- Closes the top of a telescope's middle tube and links it to the ball nut that lifts it.
- Datum: tube axis and tube end. The tube is 210 square, ground to 209.4, corner radius 15; welded.
- Ball nut: body 75, rising through the cap; flange 110 x 16 beneath, with eight M10 threads on a 93 circle at -30, 0, 30 and 60° and opposite.
- Four guide sliders, one on each edge at mid-thickness, over a shim about 2.2 thick: two M6 screws each, 22 apart.
- Ropes pass down at ±(8.2, 59.2), 6 mm, and at ±(76, 92), 4 mm.
- Welded on top: two pairs of sheave lugs, centred at ±(50.9, -69.6), and a switch vane at (-104.7, -80).
- Load: 13 kN up from the nut, 26 kN peak.
- 12 a year.

Everything that the middle tube carries reaches the screw through this plate, so the nut's flange goes underneath. The weight then presses the cap onto the flange, and the eight M10 keep the two together and stop the nut from turning.

The cap is 20 mm S355, laser-cut to the ground tube's 209.4 mm outline so that the sliders' shims lie on flush edges. Twenty millimetres also leaves 7 mm of steel on each side of the M6 threads in those edges. They are 18 mm deep.

The nut's 75 mm seat centres it, and the face under the cap sets it square; together they decide whether the screw runs true. The seat is bored after welding, square to the tube, with a lead-in at the bottom where the nut enters.

Welding can pull the bare plate out of square, and 0.2 mm across the flange's 110 mm would tip the nut by 0.1°. So the flange bears in a recess 112 mm wide and 0.5 mm deep, and the nut sits that much higher. The recess is back-faced through the seat in the same set-up, and the lead-in is cut after it.

The ropes pass freely: 14 mm holes for the 6 mm ropes and 9 mm for the 4 mm ones. All lie outside the nut's bolt circle, but its flange reaches 2.3 mm under the 14 mm holes and leaves the 6 mm ropes a gap of 1.7 mm. The sheave lugs must be welded within 1 mm of their place, or a rope may rub on the flange.

The part in build123d (millimetres):

```python
"""Middle cap."""

import math
from types import SimpleNamespace as Size
from build123d import *

def ring(pcd, count, start=0):
    """Spots on a pitch circle."""
    turns = [math.radians(start + 360 * k / count) for k in range(count)]
    return [(pcd / 2 * math.cos(a), pcd / 2 * math.sin(a)) for a in turns]


CLEAR = {4: 4.5, 5: 5.5, 6: 6.6, 8: 9, 10: 11, 12: 13.5, 20: 22}  # ISO 273 medium
LEAD_IN = 0.5
LIFT = Size(up=1400, down=350)
GAP = 14
TRACK = 0.3
OUTER = Size(side=250, r=18, z0=5690, z1=8050, cap=20, screw_y=100)
MIDDLE = Size(side=210, r=15, z0=4200, z1=6460, cap=20, screw_y=82)
INNER = Size(side=170, r=15, z0=2720, z1=4940, cap=20, window=90)
COLLAR = Size(lip=15, flange=12, guide=25, screw=6, sunk=7, r=20, play=1.5, pocket=19, wiper=1.5, wipe=0.3, squeeze=0.2, free=10, retainer=3, slit=2)
SLIDER = Size(length=136, height=20, t=12, relief=44, floor=6, screws=[(-11, 0), (11, 0)], head_play=0.1, mouth_play=0.05)
SLIDER.shim = GAP + TRACK - SLIDER.t - SLIDER.head_play
ROPE = Size(d=6, x=110, anchor=114.5, y=-80, skew=-10, stud=8, stud_l=100, thread=60, spare=9)
SHEAVE = Size(d=120, rim=132, width=18, height=75, bore=12, hub=24)
SHEAVE.keeper = SHEAVE.height + SHEAVE.rim / 2 + 4.5
SHEAVE.at = Pos(ROPE.x, ROPE.y, 0) * Rot(0, 0, ROPE.skew) * Pos(-SHEAVE.d / 2, 0, 0)
ROPE.inner = tuple((SHEAVE.at * Pos(-SHEAVE.d / 2, 0, 0)).position)[:2]
RETURN = Size(rope=4, d=80, rim=88, width=9, hub=26, hub_l=12, x=36, y=INNER.side / 2 + GAP / 2, z=32, eye_z=2160, eye_t=4, eye_l=55)
SLACK = Size(sleeve=12, sleeve_l=18, spring=16, wire=1.6, washer=1.6, flag=3, x=152, pin_y=-100, lobe=12, gap=1)
NUT_H = 6.8  # M8
VANE = Size(t=10, width=20, height=75)  # its top edge leaves the lower switch, and reaches the upper one, 30 ahead of the stop
OUTER.switch_y = -80  # beside the sliders, in a corner that has no 6 mm rope
OUTER.switches = [MIDDLE.z1 + MIDDLE.cap + VANE.height + z for z in (30 - LIFT.down, LIFT.up - 30)]
BALL = Size(d=50, lead=20, nut=75, nut_l=130, flange=110, flange_t=16, collar=65, neck=40, journal=30, end=25, tip=8230, stop=12, stop_screws=ring(28, 3), buffer=20, stretch=2, nipple=100)
BALL.bolts = [p for a in (-30, 0, 30, 60) for p in ring(93, 2, a)]  # DIN 69051
BALL.z0 = MIDDLE.z1 - BALL.flange_t - LIFT.down - BALL.buffer
BALL.recess = Size(d=BALL.flange + 2, depth=0.5)  # a true face for the nut's flange
THRUST = Size(height=70, pilot=70, spigot=5, throat=54, seat_z=10)
B3206 = (30, 62, 23.8)


def outline(points, plane=Plane.XY):
    """A sketch through corners (x, y) or (x, y, radius)."""
    ends = []
    for before, corner, after in zip([points[-1], *points], points, [*points[1:], points[0]]):
        here = Vector(corner[:2])
        if len(corner) == 2:
            ends.append((here, None, here))
            continue
        u, v = (Vector(before[:2]) - here).normalized(), (Vector(after[:2]) - here).normalized()
        half, r = math.radians(u.get_angle(v)) / 2, corner[2]
        ends.append((here + u * r / math.tan(half), here + (u + v).normalized() * (r / math.sin(half) - r), here + v * r / math.tan(half)))
    with BuildSketch(plane) as sketch:
        with BuildLine():
            for (start, crown, end), (following, _, _) in zip(ends, ends[1:] + ends[:1]):
                if crown is not None:
                    ThreePointArc(start, crown, end)
                if (following - end).length > 1e-5:
                    Line(end, following)
        make_face()
    return sketch.sketch


def slab(points, t, z=0, mode=Mode.ADD):
    """Extrudes an outline upward from z."""
    extrude(outline(points, Plane.XY.offset(z)), t, dir=(0, 0, 1), mode=mode)


def oblong(x0, x1, y0, y1, r=0):
    return [(x, y, r) if r else (x, y) for x, y in ((x0, y0), (x1, y0), (x1, y1), (x0, y1))]


def centred(width, height, r=0, at=(0, 0)):
    return oblong(at[0] - width / 2, at[0] + width / 2, at[1] - height / 2, at[1] + height / 2, r)


def disc(d, z0, z1, spots=((0, 0),), plane=Plane.XY, mode=Mode.ADD):
    """Cylinders along a plane's normal."""
    with Locations(*[plane.location * Pos(x, y, (z0 + z1) / 2) for x, y in spots]):
        Cylinder(d / 2, abs(z1 - z0), mode=mode)


def holes(d, z0, z1, spots=((0, 0),), plane=Plane.XY):
    disc(d, z0, z1, spots, plane, Mode.SUBTRACT)


def lead_in(d, z, way, at=(0, 0), plane=Plane.XY):
    """Chamfers the mouth of a bore that opens at z toward way (1 or -1)."""
    with Locations(plane.location * Pos(*at, z - way * LEAD_IN / 2) * Rot(0, 90 - 90 * way, 0)):
        Cone(d / 2, d / 2 + LEAD_IN, LEAD_IN, mode=Mode.SUBTRACT)


def seat(d, z0, z1, at=(0, 0), plane=Plane.XY):
    """A fitted bore whose mouth, at z1, has a lead-in."""
    holes(d, z0, z1, [at], plane)
    lead_in(d, z1, 1 if z1 > z0 else -1, at, plane)


def moved(spots, at):
    return [(x + at[0], y + at[1]) for x, y in spots]


def opposite(x, y):
    return [(x, y), (-x, -y)]


def track_half(stage):
    """From the mast's axis to a sliding tube's ground faces."""
    return stage.side / 2 - TRACK


FACES = [Plane(Rot(0, 0, 90 * k) * Plane.YZ.location) for k in range(4)]  # +X, +Y, -X, -Y: spots are (across, z), depth runs outward


def stage_cap(stage):
    w = track_half(stage)
    slab(centred(2 * w, 2 * w, stage.r), stage.cap)
    for face in FACES:
        holes(6, w - 18, w, moved(SLIDER.screws, (0, stage.cap / 2)), face)


THRUST.z = OUTER.z1 + OUTER.cap
BALL.seat = THRUST.z + THRUST.seat_z - BALL.z0
BALL.thread = (BALL.seat + B3206[2], BALL.seat + 40)
MIDDLE.top, INNER.top = MIDDLE.z1 + MIDDLE.cap, INNER.z1 + INNER.cap
OUTER.guide_z, MIDDLE.guide_z = (size.z0 - COLLAR.flange - COLLAR.guide for size in (OUTER, MIDDLE))
ROPE.z = OUTER.guide_z - SLACK.sleeve_l - SLACK.washer - 2 * NUT_H - SLACK.flag - ROPE.spare
RETURN.top = THRUST.z + NUT_H + 2 * ROPE.spare

with BuildPart() as part:
    stage_cap(MIDDLE)
    holes(BALL.recess.d, 0, BALL.recess.depth)  # back-faced after welding, in one set-up with the seat
    seat(BALL.nut, MIDDLE.cap, BALL.recess.depth)
    holes(CLEAR[10], 0, MIDDLE.cap, BALL.bolts)
    holes(14, 0, MIDDLE.cap, opposite(*ROPE.inner))
    holes(9, 0, MIDDLE.cap, opposite(RETURN.x + RETURN.d / 2, RETURN.y))

result = part.part
```
